- Keeps fingers off the front of a shooter's spinning wheels, at about 4,800 rpm.
- Datum: wheel axis, which runs across the tower; distances forward and up from it.
- Wheels: 38 mm radius, within 40 mm of the middle. Discs: 44 mm radius, from 88 to 100 mm either side of the middle.
- Two T-slot posts, 25.4 mm square, 211.2 mm between their facing sides. Their fronts are 49 mm ahead of the axis, their slots 36.3 mm ahead. The slots take M5 nuts at any height; the screws have button heads, 2.75 mm high.
- A lid swings down to 26 mm above the axis. A cross bar's top is 40 mm below it.
- A hand may lean on the guard with 50 N.
- One a year, for an indoor robot where weight counts.

Between the discs, 44 mm ahead of the axis, and the post fronts at 49 there are just 5 mm. That calls for a thin plate flush with the posts' fronts. At 2 mm thick it leaves 3 mm to the discs and 9 mm to the wheels.

The sheet is 5052, laser-cut and folded. Each end turns back 90° into an ear that lies on the post's inner side and covers its full 25.4 mm depth. Two M5 holes per ear, 44 mm apart on the slot's line, keep the guard from tilting. The screws' heads come within 1 mm of the discs: check it. Only button heads will do, as a cap screw's 5 mm head would strike the discs.

It is 62 mm high, from 39 below the axis to 23 above. That covers the foremost part of the wheels, stays 3 mm under the swinging lid and ends 1 mm above the cross bar. With the same top, a height of 40 mm would still cover the wheels' foremost part. But it would leave 23 mm open above the bar, and a finger put through there meets a disc about 8 mm behind the posts' fronts.

A 50 N push in the middle, counted as if the ends could hinge, bends it to about 61 MPa and 3 mm. Yield is near 190 MPa, and the wheel is 9 mm away.

The part in build123d (millimetres):

```python
"""Wheel guard. x runs across the tower from its middle, y up from the guard's lower edge, 39 below the wheel axis,
and z forward from the back of the sheet, 47 ahead of that axis."""

import math
from collections import namedtuple
from build123d import *

CLEAR = {3: 3.4, 4: 4.5, 5: 5.5, 6: 6.6}
PROFILE = 25.4
TOWER = 262
FACE = TOWER / 2
INSIDE = FACE - PROFILE
GUARD_H = 62  # from 1 above the cross bar, so that no finger gets in between, to 3 under the lid
GUARD_T = 2
GUARD_BOLT_ZS = (9, 53)


def bearing_to(a, b):
    return math.degrees(math.atan2(b[1] - a[1], b[0] - a[0]))


def holes(points, d):
    with Locations(*points):
        Circle(d / 2, mode=Mode.SUBTRACT)


Flange = namedtuple("Flange", "a b angle radius face flanges", defaults=[()])


def bend_frames(flange, t):
    """Where the bend starts on the parent, the bend's axis there, and where the flange's face lies after it."""
    start = Location((*flange.a, 0), (0, 0, bearing_to(flange.a, flange.b)))
    height = t + flange.radius if flange.angle > 0 else -flange.radius
    return start, height, start * Location((0, 0, height), (flange.angle, 0, 0)) * Location((0, 0, -height))


def sheet_metal(face, t, flanges, frame=Location()):
    """A base face of thickness t with its bends and flanges."""
    extrude(face.moved(frame), t, dir=Plane(frame).z_dir)
    for flange in flanges:
        start, height, folded = bend_frames(flange, t)
        length = math.dist(flange.a, flange.b)
        edge = Face(Wire.make_polygon([(0, 0, 0), (length, 0, 0), (length, 0, t), (0, 0, t)]))
        add(Solid.revolve(edge, abs(flange.angle), Axis((0, 0, height), (flange.angle, 0, 0))).moved(frame * start))
        if flange.face:
            sheet_metal(flange.face, t, flange.flanges, frame * folded)


def leaf(points, bores=(), d=0):
    """One flat face of a sheet metal piece."""
    with BuildSketch() as face:
        Polygon(*points, align=None)
        if bores:
            holes(bores, d)
    return face.sketch


def oblong(x0, y0, x1, y1):
    return [(x0, y0), (x1, y0), (x1, y1), (x0, y1)]


def wheel_guard_sheet():
    t, half = GUARD_T, INSIDE - 2 * GUARD_T
    ear = leaf(oblong(0, 0, GUARD_H, PROFILE - 2 * t), [(z, PROFILE / 2 - 2 * t) for z in GUARD_BOLT_ZS], CLEAR[5])
    return leaf(oblong(-half, 0, half, GUARD_H)), t, [Flange((-half, 0), (-half, GUARD_H), -90, t, ear), Flange((half, GUARD_H), (half, 0), -90, t, ear)]


with BuildPart() as guard:
    sheet_metal(*wheel_guard_sheet())

result = guard.part
```
